- Job: closes one end of a worm gear's bearing bore and takes the worm's thrust.
- Datum: the worm's axis where it leaves the gear case.
- Case: aluminium, flat face, bore 30 mm; M4 threads 9 mm deep on a 28 mm square. The face ends 19 mm from the axis on two sides.
- Inside the bore a ring load cell pushes outward on the cap, on a ring 12 to 17 mm across.
- The worm's end, up to 9.5 mm across, turns in the middle and passes through.
- Thrust: 1.03 kN in use, 1.4 kN at the motor's peak, reversing between the two ends.
- Inside a closed cover, some grease.
- Needed: 400 a year.

The thrust pushes the cap off its face, so the four screws hold it and the plate bends between them. At 1.4 kN, half the load, 700 N, acts over about 9.4 mm between the load ring and the screw line. That gives 6.6 N m across the middle, where 26 mm of width remain beside the hole. In 3.04 mm plate the stress is about 164 N/mm², and mild steel yields at 235.

So a laser-cut steel square does it, with no turning. It is 38 mm wide, flush with the case on its two near edges, and its 5 mm corner radii are centred on the screws. The middle hole is 12 mm, the same as the cell's bore, and leaves 1.25 mm round the worm's end. Screw holes are 4.5 mm. Tumbling takes off the burrs, which would otherwise tilt the load cell, and zinc plating keeps off rust.

The model, in build123d:

```python
"""Worm cap."""

from build123d import *

CLEAR = {2: 2.4, 3: 3.4, 4: 4.5, 5: 5.5, 6: 6.6, 8: 9.0, 10: 11.0}
CELL_BORE = 12
CAP_W = 38
CAP_T = 3.04
CAP_PITCH = 28


def square(pitch):
    return [(i * pitch / 2, j * pitch / 2) for i in (-1, 1) for j in (-1, 1)]


with BuildPart() as cap:
    with BuildSketch():
        RectangleRounded(CAP_W, CAP_W, (CAP_W - CAP_PITCH) / 2)
        Circle(CELL_BORE / 2, mode=Mode.SUBTRACT)
        with Locations(*square(CAP_PITCH)):
            Circle(CLEAR[4] / 2, mode=Mode.SUBTRACT)
    extrude(amount=CAP_T)

result = cap.part
```
